Fourteen magnets circle the stator of a small outrunner motor, and a ring behind them must close their magnetic circuit and hold them at 37,000 rpm, the unloaded speed on 14.8 V. It hangs from an aluminium cap with a shoulder 27.4 mm across and, below that shoulder, a spigot of 25.06 mm diameter (h7), 2.7 mm long, with a pocket for each magnet cut into its last 1 mm. Measured down from the shoulder, the magnets lie from 1.7 to 7.7 mm. Each spans 21°, with an outer radius of 12.47 mm and an inner one of 11.2 mm, where the field is about 1.2 T. The fixed base begins at 9.6 mm. The rotor runs 0.2 mm from the stator, so it must be concentric, and there must be a place to add balancing putty. The yearly need is 1,200 rings.

The flux has to pass sideways through the wall, so the ring must be magnetic: mild steel S235, turned and bored from tube in one chucking, then blackened.

Half of each magnet's flux takes each way round: 1.2 T x 4.1 x 6 / 2 = 14.8 T mm². The wall is 1.2 mm and the ring 8.7 mm long, an area of 10.4 mm². If the flux spreads over the full length, that gives about 1.4 T, below the steel's knee. The outside then matches the cap at 27.4 mm.

The bore is 25 mm H7, up to 0.06 mm tight on the spigot, so the press fit centres the ring. It also leaves 0.03 mm behind each magnet for adhesive.

The ring runs 1 mm past the magnets, and that free rim takes the balancing putty. It still clears the base by 0.9 mm. A 0.3 mm lead-in at the top of the bore starts the ring on the spigot.

The model, in FreeCAD:

```python
"""Flux ring. Z points up, and the cap's shoulder is at Z = 12.6."""

import FreeCAD as App
import Part
from FreeCAD import Vector

BELL_D = 27.4
RING_WALL = 1.2  # carries the magnets' flux below the steel's knee
RING_BORE = BELL_D - 2 * RING_WALL
RING_Z = (3.9, 12.6)
LEAD_IN = 0.3


def section(points):
    """Half a section (radius, height), to be revolved about Z."""
    corners = [Vector(r, 0, z) for r, z in points]
    return Part.Face(Part.makePolygon(corners + corners[:1]))


low, high = RING_Z
bore, outside = RING_BORE / 2, BELL_D / 2
ring = section([(bore, low), (outside - 0.2, low), (outside, low + 0.2), (outside, high - 0.2), (outside - 0.2, high),
                (bore + LEAD_IN, high), (bore, high - LEAD_IN)]).revolve(Vector(0, 0, 0), Vector(0, 0, 1), 360)

result = ring
Part.show(result)
```
